Each leg of a folding antenna is an 8 mm aluminium tube. Design the end piece that hinges it to the crown and carries its earth current.

Everything is measured along the leg from the hinge pin. The pin is 4 mm and crosses a 6.1 mm slot; a bought bush, 5.5 mm outside and 4 mm long, runs on it. The tube starts at 20 mm and has a 6.2 mm socket, 24 mm deep. A 1.5 mm pin, parallel to the hinge pin, crosses tube and part at 35 mm. When the leg is open, an 8 mm round cradle stops it between 5.8 and 9 mm. A spring leaf must find a smooth surface 5 mm from the pin's centre, between 72° and 101° from the leg's axis.

Wind puts 1.45 N m on the hinge, sideways or against the cradle. It lives outdoors, and we need 1,200 a year.

Stainless 303 turns well and, as cold-drawn bar, yields at about 415 MPa. One turned profile gives nearly everything: a 10 mm ball for the leaf, an 8 mm body for the cradle and a 6 mm spigot for the tube. Nickel plating keeps the contact good.

Two milled flats thin the first 14 mm to a 6 mm tongue, which leaves 0.1 mm in the slot. The bush is shorter than the tongue is thick, so it can sit 1 mm below each cheek, and sideways only the cheeks rub.

The spigot reaches from 20 to 42 mm. Its first 8 mm carry a knurl of 6.25 mm, slightly over the socket, so the teeth bite into bare aluminium and make the contact; glue fills the rest. A 1.6 mm cross hole takes the pin. Where the spigot leaves the body, wind gives about 1,390 N mm / 21 mm³ = 66 MPa.

The model, in CadQuery:

```python
"""Root eye. The hinge pin lies along y through the origin; the leg runs toward +z."""

import cadquery as cq

edge = 0.3  # broken edges
lead_in = 0.5
fit = 0.1  # play of the cross pin in its hole, on the diameter
tube_d = 8
glue_gap = 0.1  # a side
tube_spigot_d = 6
tube_socket_d = tube_spigot_d + 2 * glue_gap  # drilled, since a drawn bore strays by 0.2
knurl_d, knurl_len, knurl_lead = tube_socket_d + 0.05, 8, 1  # a spigot's raised teeth bite into the tube's bare socket, sealed in the glue
eye_ball_d = 10
tongue_w, tongue_len, tongue_blend = 6, 14, 1
eye_shoulder, eye_end = 20, 42
bush_d = 5.5
cross_pin_d, cross_pin_at = 1.5, 35
cross_pin_hole = cross_pin_d + fit


def knurled_spigot(shoulder, end):
    """Is pressed and bonded into a tube's socket."""
    return (
        cq.Workplane("XZ")
        .polyline([
            (0, shoulder),
            (knurl_d / 2, shoulder),
            (knurl_d / 2, shoulder + knurl_len),
            (tube_spigot_d / 2, shoulder + knurl_len + knurl_lead),
            (tube_spigot_d / 2, end - lead_in),
            (tube_spigot_d / 2 - lead_in, end),
            (0, end),
        ])
        .close()
        .revolve(360, (0, 0), (0, 1))
    )


tongue_sides = (
    cq.Workplane("YZ", origin=(0, 0, tongue_len - (tongue_len + eye_ball_d) / 2))
    .pushPoints([(-(tongue_w + tube_d) / 2, 0), ((tongue_w + tube_d) / 2, 0)])
    .rect(tube_d, tongue_len + eye_ball_d)
    .extrude(eye_ball_d, both=True)
    .edges("|X")
    .fillet(tongue_blend)
)

eye = (
    cq.Workplane("XY")
    .sphere(eye_ball_d / 2)
    .union(cq.Workplane("XY").circle(tube_d / 2).extrude(eye_shoulder))
    .union(knurled_spigot(eye_shoulder, eye_end))
    .cut(tongue_sides)
    .cut(cq.Workplane("XZ").circle(bush_d / 2).extrude(eye_ball_d / 2, both=True))
    .edges("%CIRCLE")
    .filter(lambda e: abs(2 * e.radius() - bush_d) < 1e-3)
    .chamfer(edge)
    .cut(
        cq.Workplane("XZ", origin=(0, 0, cross_pin_at))
        .circle(cross_pin_hole / 2)
        .extrude(tube_d / 2, both=True)
    )
)

result = eye
```
